The last gear of a gearshift servo turns the horn and the position sensor together. Heights are along its axis, from a plane 1.1 mm above the gear deck.

Below, it runs on a fixed collar, 4.6 dia., ending at z 3.0. A 2 mm D shaft, 1.5 over the flat, rises through the collar to z 6.7 and must follow without lost motion; at mid travel its flat faces the lead. Above, a bore guides it, tapering from 6.06 at z 6.45 to 5.96 at z 12.3.

The driving pinion has 10 teeth, module 0.5, shift 0.35, at 8.9 centres, from z 1.85 to 6.7; the reduction is 2.5. Above that pinion an 11.5 dia. wheel turns on the same axis. The case is 13.8 wide inside.

Fixed stop faces stand 120° either side of the lead's direction, from z 6.45 to 10.3, outside radius 4. The gear must stop after 90° each way.

The horn needs a 25-tooth, 5.9 spline, 3 mm engaged, and a 2.5 thread-forming screw. Stall: 0.2 N m, with 17 N sideways at the horn. Yearly need: 100,000.

Spline, bearings, teeth and sensor socket must share one axis, so they are one acetal moulding, which also slides well on the collar and in the bore.

The reduction gives 25 teeth. The wheel is 13.45 mm over the tips and just clears the case. At stall the teeth carry 0.204 / 0.00625 = 33 N. The wheel is 5.2 mm wide and overhangs the pinion's lower end, which backs up its teeth. It is cored from below, leaving a 1.3 mm web and a 1 mm rim.

A lug 60° wide stands on the wheel. With stops at 120°, its half width of 30° leaves 90° each way. It lies between radius 4.2 and 5.5 mm, outside the bearing.

The D socket is 0.03 mm tight over the shaft's last 2 mm; below that the bore is relieved. The journal tapers with its bore, from 6.0 to 5.9 mm. The horn screw's 2 mm pilot is blind and ends 2.4 mm above the socket.

The model, in CadQuery:

```python
"""Output gear. The model's z 0 is the plane 1.1 mm above the gear deck; the levels among the constants count from the case's underside, 19.3 mm below that plane."""

import math
import cadquery as cq


class Stage:
    def __init__(self, module, pinion, wheel, centres, shift, backlash, face, toward):
        self.module, self.pinion, self.wheel, self.centres = module, pinion, wheel, centres
        self.shift, self.backlash, self.face, self.toward = shift, backlash, face, toward  # shift is the pinion's; toward is the way from pinion to wheel


DRAFT = 0.5  # degrees, of the journal and the bores
BOSS_TOP = 31.6
DECK_UNDER, NEST_FLOOR = 17, 17.8  # the gear deck's underside, and the floor of the nest in it where the first wheel lies
STAGE_1 = Stage(0.25, 9, 47, 7.1, 0.4, 0.2, 0.9, 0)  # motor to first gear
STAGE_2 = Stage(0.3, 9, 40, 7.5, 0.4, 0.15, 1.5, 180)  # first to second gear
STAGE_4 = Stage(0.5, 10, 25, 8.9, 0.35, 0.1, 4.5, 0)  # third gear to output
PRESSURE_ANGLE = 20
DEDENDUM, ROOT_GAP, PINION_THINNING = 1.25, 0.25, 0.04  # in modules, like the backlash, whose rest comes off the wheel
LEVEL_GAP, END_PLAY = 0.35, 0.1  # between wheels that pass over each other; at each thrust face
THRUST_HIGH = 0.15
LEAD_IN = 0.3
WEB, RIM = 1.3, 1  # of the cored wheels


def involute(angle):
    return math.tan(angle) - angle


def wheel_shift(stage):
    """The profile shift with which the wheel meets its pinion at the stage's centres."""
    angle, count = math.radians(PRESSURE_ANGLE), stage.pinion + stage.wheel
    working = math.acos(stage.module * count / 2 * math.cos(angle) / stage.centres)
    return (involute(working) - involute(angle)) * count / (2 * math.tan(angle)) - stage.shift


def pinion_root(stage):
    return stage.module * (stage.pinion / 2 + stage.shift - DEDENDUM)


def wheel_root(stage):
    return stage.module * (stage.wheel / 2 + wheel_shift(stage) - DEDENDUM)


def wheel_tip(stage):
    return stage.centres - pinion_root(stage) - ROOT_GAP * stage.module


FIRST_Z = NEST_FLOOR + THRUST_HIGH + END_PLAY  # the undersides of the three gears
SECOND_Z = FIRST_Z + STAGE_1.face + LEVEL_GAP
THIRD_Z = SECOND_Z + STAGE_2.face + LEVEL_GAP
WHEEL_4_TOP = THIRD_Z + STAGE_4.face
SPLINE_D, SPLINE_ROOT, SPLINE_TEETH, SPLINE_TOP = 5.9, 5.4, 25, 35.3  # 25T servo spline
HORN_HOLE, HORN_HOLE_DEEP = 2, 6.5  # pilot for the horn's thread-forming screw of 2.5
JOURNAL_PLAY = 0.06  # on the diameter, in the top case and on the collar; the moulds' inserts for all bearing seats are tuned to 0.02
COLLAR_D, COLLAR_TOP = 4.6, 22.3
OUTPUT_Z, HUB_D = SECOND_Z, 6.6
WHEEL_4_FACE = 5.2  # wider than its pinion, which backs up its teeth
SENSOR_PRESS, SENSOR_GRIP = 0.03, 2  # the socket is this tight on the potentiometer's D shaft, over this length
SENSOR_RELIEF = 2.4  # the free bore below it
LUG_FROM, LUG_TO, LUG_ANGLE, LUG_HIGH = 4.2, 5.5, 60, 2.4
POT_SHAFT_D = 2
POT_SHAFT_FLAT = 1.5
POT_SHAFT_LONG = 9
POT_Z = DECK_UNDER


def level(z):
    return cq.Workplane("XY", origin=(0, 0, z))


def lean(height, angle=DRAFT):
    return height * math.tan(math.radians(angle))


def polar(radius, angle):
    return radius * math.cos(math.radians(angle)), radius * math.sin(math.radians(angle))


def turned(points):
    """The (radius, z) points turned about the upright axis."""
    return cq.Workplane("XZ").polyline(points).close().revolve(360, (0, 0, 0), (0, 1, 0))


def bore(d, mouth, end, lead=LEAD_IN):
    """An upright hole from its mouth to its end, where it is d across, with a lead-in."""
    wide = d / 2 + lean(abs(end - mouth) - lead)
    return turned([(0, mouth), (wide + 0.6 * lead, mouth), (wide, mouth + math.copysign(lead, end - mouth)), (d / 2, end), (0, end)])


def teeth(z, stage):
    """The involute outline of a stage's wheel, with full-round roots. The wheel turns a gap to its pinion."""
    count, shift = stage.wheel, wheel_shift(stage)
    root, tip = wheel_root(stage), wheel_tip(stage)
    angle, step = math.radians(PRESSURE_ANGLE), 360 / count
    base = stage.module * count / 2 * math.cos(angle)
    thinning = stage.backlash - PINION_THINNING
    half = (math.pi / 2 + 2 * shift * math.tan(angle) - thinning) / count + involute(angle)
    foot, top = (math.sqrt((r / base) ** 2 - 1) for r in (max(base, root + 0.4 * stage.module), tip))
    rolls = [foot + (top - foot) * share for share in (0, 0.3, 0.5, 0.78, 1)]
    flank = [(base * math.hypot(1, roll), math.degrees(half - involute(math.atan(roll)))) for roll in rolls]
    first = stage.toward + 180 + step / 2
    outline = level(z).moveTo(*polar(flank[0][0], first - flank[0][1]))
    for k in range(count):
        middle = first + step * k
        points = [
            *[polar(r, middle - a) for r, a in flank], polar(tip, middle), *[polar(r, middle + a) for r, a in flank[::-1]],
            polar(root, middle + step / 2), polar(flank[0][0], middle + step - flank[0][1]),
        ]
        for n in range(1, len(points), 2):
            outline = outline.threePointArc(points[n], points[n + 1])
    return outline.close()


def flatted(z, d, over_flat, press=0.0):
    """The section of a D shaft, or of a socket that is smaller by press."""
    radius, flat = (d - press) / 2, over_flat - (d + press) / 2
    half = math.sqrt(radius**2 - flat**2)
    return level(z).moveTo(flat, half).threePointArc((-radius, 0), (flat, -half)).close()


def make_output_gear():
    face, seat, spline, top = (z - OUTPUT_Z for z in (WHEEL_4_TOP, COLLAR_TOP + END_PLAY, BOSS_TOP - 0.2, SPLINE_TOP))
    wheel, rim, step = face - WHEEL_4_FACE, wheel_root(STAGE_4) - RIM, 360 / SPLINE_TEETH
    grip = POT_Z + POT_SHAFT_LONG - SENSOR_GRIP - OUTPUT_Z

    tooth = [(SPLINE_ROOT, -0.42), (SPLINE_D - 0.02, -0.13), (SPLINE_D - 0.02, 0.13), (SPLINE_ROOT, 0.42)]
    serration = (
        level(spline)
        .polyline([polar(d / 2, step * (k + share)) for k in range(SPLINE_TEETH) for d, share in tooth])
        .close()
        .extrude(top - spline)
        .cut(turned([(SPLINE_D / 2 - 0.4, top), (SPLINE_D / 2 + 0.1, top - 0.5), (SPLINE_D / 2 + 0.1, top)]))
    )

    # wheel, cored from below
    gear = (
        teeth(wheel, STAGE_4)
        .extrude(WHEEL_4_FACE)
        .cut(turned([(0, wheel), (rim, wheel), (rim - 0.1, face - WEB), (0, face - WEB)]))
        .union(turned([(0, 0), (HUB_D / 2 - 0.05, 0), (HUB_D / 2, face - WEB), (0, face - WEB)]))
        .edges("%CIRCLE")
        .filter(lambda e: abs(e.Center().z - face + WEB) < 0.01)
        .fillet(0.4)
    )

    # stop lug
    lug = (
        level(face)
        .moveTo(*polar(LUG_FROM, -LUG_ANGLE / 2))
        .lineTo(*polar(LUG_TO, -LUG_ANGLE / 2))
        .threePointArc((LUG_TO, 0), polar(LUG_TO, LUG_ANGLE / 2))
        .lineTo(*polar(LUG_FROM, LUG_ANGLE / 2))
        .threePointArc((LUG_FROM, 0), polar(LUG_FROM, -LUG_ANGLE / 2))
        .close()
        .extrude(LUG_HIGH)
    )
    journal = turned([(0, face), (SPLINE_D / 2 + lean(spline - face), face), (SPLINE_D / 2, spline), (0, spline)])
    gear = gear.union(lug).union(journal).union(serration)
    gear = gear.cut(bore(HORN_HOLE - 0.1, top, top - HORN_HOLE_DEEP))

    # bore for the deck's collar, and the socket that is pressed onto the potentiometer's shaft
    gear = gear.cut(bore(COLLAR_D + JOURNAL_PLAY, 0, seat))
    gear = gear.cut(bore(SENSOR_RELIEF, seat, grip - 2 * LEAD_IN))
    mouth = flatted(grip - 2 * LEAD_IN, POT_SHAFT_D, POT_SHAFT_FLAT, -LEAD_IN)
    socket = flatted(grip, POT_SHAFT_D, POT_SHAFT_FLAT, SENSOR_PRESS)
    gear = gear.cut(cq.Workplane(obj=cq.Solid.makeLoft([mouth.val(), socket.val()], True)))
    return gear.cut(socket.extrude(SENSOR_GRIP + 0.4))


result = make_output_gear()
```
